Each safe has a pad of twelve of these keys, 240,000 a year in all. A finger presses the key, and the key presses a rubber dome that makes the contact and pushes it back.

Datum: the key's axis and the underside of the front panel, up being outward. The panel is 2 mm thick with an opening of 11 x 9.5 mm, corner radius 1.2 mm. Neighbouring keys are 17 mm away sideways and 14.8 mm up and down. The dome's top, 5.6 mm across, is at -0.6. The circuit board's face is at -4.8. The dome's contact hangs 1.3 mm above the board when the dome is free.

Hard presses must end on the board and not on the contact. The rubber mat leaves the board bare in two 2.6 mm holes, at (5.05, 4.3) and (-5.05, -4.3). The key must not fall out to the front.

At 240,000 a year this is an injection moulding, in black ABS. The cap is 10.5 x 9 mm, with 0.25 mm of play all round, and stands 3.5 mm above the panel, so it is still proud when fully pressed. A flange of 12.5 x 11 x 1 mm behind the panel keeps it in.

The cap is hollow, with walls of about 1.3 mm and a 1.5 mm top, to avoid sink marks. A 2.6 mm peg in its middle ends level with the flange, at -1, and so presses the dome by 0.4 mm at rest; the key doesn't rattle. A solid peg would be 2.8 mm thick at its root, nearly twice the top that it stands on, and a sink mark would show in the middle of the cap. The peg therefore has a hole from below, 5 mm deep, which narrows from 1.3 to 1.1 mm for draft and leaves it a wall of 0.7 to 0.8 mm, about half the top's thickness.

Contact comes after 0.9 mm of travel. Two legs, 1.4 mm thick, pass through the mat's holes and meet the board after 1.4 mm. The contact is thus squeezed by 0.5 mm and no more, however hard the finger pushes. They stand at opposite corners.

The part in CadQuery (millimetres):

```python
"""Button. Its flange lies under z = 0, behind the fascia; the peg inside presses a dome of the contact mat."""

from math import radians, tan
import cadquery as cq

WALL = 2
FLOOR_Z = 11
KEY_W = 10.5
KEY_H = 9
KEY_Z = 14.5
KEY_TRAVEL = 1.4
BOARD_T = 1.6
KEY_BOARD_Z = 2.6
KEY_LEGS = [(s * (KEY_W / 2 - 0.2), s * (KEY_H / 2 - 0.2)) for s in (-1, 1)]


def boss(diameter, height):
    """A moulded boss that stands on z = 0 and narrows by its draft."""
    return (
        cq.Workplane("XZ")
        .polyline([(0, 0), (diameter / 2 + height * tan(radians(1)), 0), (diameter / 2, height), (0, height)])
        .close()
        .revolve(360, (0, 0, 0), (0, 1, 0))
    )


height = KEY_Z - FLOOR_Z + WALL
button = (
    cq.Workplane("XY")
    .placeSketch(cq.Sketch().rect(KEY_W, KEY_H).vertices().fillet(1))
    .extrude(height, taper=1)
    .faces(">Z")
    .edges()
    .fillet(0.6)
)
flange = (
    cq.Workplane("XY")
    .placeSketch(cq.Sketch().rect(KEY_W + 2, KEY_H + 2).vertices().fillet(1.5))
    .extrude(-1)
)
cavity = (
    cq.Workplane("XY", origin=(0, 0, -1))
    .rect(KEY_W - 2.6, KEY_H - 2.6)
    .extrude(height - 0.5, taper=1)
)
peg = boss(2.6, height).rotate((0, 0, 0), (1, 0, 0), 180).translate((0, 0, height - 1))
hole = boss(1.1, height - 0.5).translate((0, 0, -1))  # cores the peg, so that the top doesn't sink over it
legs = (  # legs that end the travel on the board
    cq.Workplane("XY", origin=(0, 0, -1))
    .pushPoints(KEY_LEGS)
    .circle(0.7)
    .extrude(-(FLOOR_Z - WALL - 1 - KEY_BOARD_Z - BOARD_T - KEY_TRAVEL))
)

result = button.union(flange).cut(cavity).union(peg).cut(hole).union(legs)
```
